A placing head swaps its ten suction nozzles by itself. Design the block in which nozzles are parked: ten spares, and ten places for those the head gives back.

- Spindles stand at 15 mm pitch, in one row.
- A nozzle has a disc 9.8 mm across and 1 mm thick. Below it, up to 6 mm across, the tip reaches down 7 mm. The tip must touch nothing.
- A sliding plate, 1.5 mm thick, locks the discs from above. It runs on the block's top, guided by two M4 shoulder screws 82 mm left and right of the middle, 20 mm out from the rail. The discs must lie just below the top.
- A rising spindle pulls with up to 24 N.
- The block hangs on a vertical rail face with M4 threads 92 mm left and right, 13 mm below the top.
- Free length: 108 mm to the left, 101 mm to the right.
- 600 a year, in clean indoor air.

Ten nozzles at spindle pitch, twice, make two rows of ten. I put them 11 and 29 mm from the rail, 9 mm either side of the guide screws' line. The block is 200 x 40 x 20 mm.

Each pocket is 10.2 mm wide, 0.4 mm more than the disc, and 1.5 mm deep, so a disc lies 0.5 mm below the top and the plate slides over it. A 6.5 mm hole goes right through: the tip hangs free, and dust falls out instead of collecting under it.

Forces are small, so 6061 will do, anodised against wear. Flat bar is sawn, then milled in two set-ups: the cross holes for the rail screws, and all pockets from above, which keeps their pitch true. The two M4 screws pass through the full depth, with their heads sunk 6 mm.

The model, in build123d:

```python
"""Nozzle changer."""

from collections import namedtuple
from build123d import *

Taps = namedtuple("Taps", "d points axis start end pitch", defaults=[None])
CENTRE = [(0, 0)]
SIDES = (-1, 1)


def both(points):
    """The points and their mirror images, left and right."""
    return [(side * u, v) for u, v in points for side in SIDES]


def row(count, pitch, middle=0):
    return [middle + pitch * (k - (count - 1) / 2) for k in range(count)]


def pair(du, dv, middles=CENTRE):
    """Two opposite points about each middle."""
    return [(u + side * du, v + side * dv) for u, v in middles for side in SIDES]


CLEAR = {2: 2.4, 3: 3.4, 4: 4.5, 5: 5.5, 6: 6.6, 8: 9, 10: 11}
SINK = {2: 4.3, 3: 6.5, 4: 8, 5: 10, 6: 11, 8: 15, 10: 18}
SPINDLES = row(10, 15)
NOZZLE_DISC = 9.8
CHANGER = (200, 40, 20)
CHANGER_SCREWS = pair(92, 0, [(0, -13)])
CHANGER_ROWS, CHANGER_SEAT = (-11, -29), 1.5
CHANGER_POCKETS = [(x, y) for x in SPINDLES for y in CHANGER_ROWS]
SHUTTER_PINS = both([(82, -20)])
PLANES = {"X": Plane.YZ, "Y": Plane.XZ, "Z": Plane.XY}


def point(axis, level, u=0, v=0):
    """Across X a sketch is drawn in (y, z), across Y in (x, z), across Z in (x, y)."""
    return {"X": (level, u, v), "Y": (u, level, v), "Z": (u, v, level)}[axis]


def discs(d, points=CENTRE):
    with BuildSketch() as sketch:
        with Locations(*points):
            Circle(d / 2)
    return sketch.sketch


def rects(wide, high, points=CENTRE, r=0):
    with BuildSketch() as sketch:
        with Locations(*points):
            RectangleRounded(wide, high, r) if r else Rectangle(wide, high)
    return sketch.sketch


def span(u0, u1, v0, v1, r=0):
    return rects(abs(u1 - u0), abs(v1 - v0), [((u0 + u1) / 2, (v0 + v1) / 2)], r)


def pad(sketch, axis, start, end, mode=Mode.ADD):
    """Extrudes a sketch along an axis."""
    plane = Plane(point(axis, start), PLANES[axis].x_dir, PLANES[axis].z_dir)
    extrude(plane * sketch, abs(end - start), dir=Vector(point(axis, end - start)).normalized(), mode=mode)


def cut(sketch, axis, start, end):
    pad(sketch, axis, start, end, Mode.SUBTRACT)


def tap(taps):
    """Tapped holes, at the major diameter."""
    cut(discs(taps.d, taps.points), taps.axis, taps.start, taps.end)


def counterbore(size, points, axis, mouth, end, deep=None):
    """Holes for cap screws whose heads lie below the face at mouth."""
    cut(discs(CLEAR[size], points), axis, mouth, end)
    cut(discs(SINK[size], points), axis, mouth, mouth + (deep or size + 0.5) * (1 if end > mouth else -1))


long, deep, high = CHANGER
with BuildPart() as part:
    pad(span(-long / 2, long / 2, -deep, 0), "Z", 0, -high)
    cut(discs(NOZZLE_DISC + 0.4, CHANGER_POCKETS), "Z", 0, -CHANGER_SEAT)
    cut(discs(6.5, CHANGER_POCKETS), "Z", 0, -high)
    tap(Taps(4, SHUTTER_PINS, "Z", 0, -10))
    counterbore(4, CHANGER_SCREWS, "Y", -deep, 0, 6)

result = part.part
```
